An air cylinder moves a toothed belt through a bracket, but the two lines of force are 67 mm apart. A hardened, ground 20 mm h6 shaft fixed in the bracket takes the resulting moment. Design the fixed guide that this shaft slides in.

The guide hangs from the flat underside of a 15 mm steel plate, which is the datum. The shaft's axis runs parallel to it, 24 mm below. The cylinder pushes with 754 N at most, which gives about 50 N m; the full force comes only when the gripper has closed and stands still. Stroke is 275 mm at 200 mm/s, four times a minute.

The cylinder's mount leaves 33 mm beside the shaft's axis, and the belt passes 58 mm below the plate. No lubrication, as glass is handled beneath. 50 a year.

The guide has to resist tilting and run dry, so length matters most. A block of acetal 100 mm long gives a peak pressure of 6 x 50,000 / (20 x 100²) = 1.5 N/mm², and that only at standstill. Acetal slides on ground steel without grease and needs no separate bush.

The block is sawn from flat bar to 100 x 48 x 42 mm. Its half width of 24 mm stays inside the 33 mm beside the shaft, and its height leaves 16 mm above the belt. The bore is reamed to 20.15 mm, with a lead-in where the shaft enters. About 8 mm of material remains below it.

Four blind M6 threads, 17 mm deep, face the plate. They are 70 mm apart along the shaft and 32 mm across, which keeps them about 3 mm clear of the bore's sides.

The part in build123d (millimetres):

```python
"""Slider guide. It hangs from z = 0."""

from build123d import *

RIGHT = Vector(1, 0, 0)
UP = Vector(0, 0, 1)
DOWN = -UP
SIDES = (-1, 1)
PITCH = {4: 0.7, 5: 0.8, 6: 1, 8: 1.25, 10: 1.5, 12: 1.75, 16: 2}
BORE_LEAD = 0.5
FRAME_TOP = 1832
SLIDER_D = 20
SLIDER_Z = 1808
SLIDER_PLAY = 0.15
SLIDER_GUIDE = (100, 48, 42)
SLIDER_GUIDE_HOLES = (70, 32)


def grid(dx, dy, z=0, about=(0, 0)):
    """The four corners of a hole pattern."""
    return [(about[0] + i * dx / 2, about[1] + j * dy / 2, z) for i in SIDES for j in SIDES]


def mouths(points, inward):
    return [Plane(p, z_dir=-inward) for p in points]


def holes(d, points, inward=DOWN, depth=None):
    with Locations(*mouths(points, inward)):
        Hole(d / 2, depth)


def fitted_holes(d, points, inward=DOWN, depth=None):
    """Reamed or bored, with a lead-in at the mouth."""
    with Locations(*mouths(points, inward)):
        CounterSinkHole(d / 2, d / 2 + BORE_LEAD, depth, counter_sink_angle=90)


def blind_threads(d, points, inward, depth):
    """Tapped to the depth, and drilled three pitches deeper."""
    holes(d, points, inward, depth)
    holes(round(d - PITCH[d], 1), points, inward, depth + 3 * PITCH[d])


with BuildPart() as part:
    Box(*SLIDER_GUIDE, align=(Align.CENTER, Align.CENTER, Align.MAX))
    fitted_holes(SLIDER_D + SLIDER_PLAY, [(-SLIDER_GUIDE[0] / 2, 0, SLIDER_Z - FRAME_TOP)], RIGHT)
    blind_threads(6, grid(*SLIDER_GUIDE_HOLES), DOWN, 17)

result = part.part
```
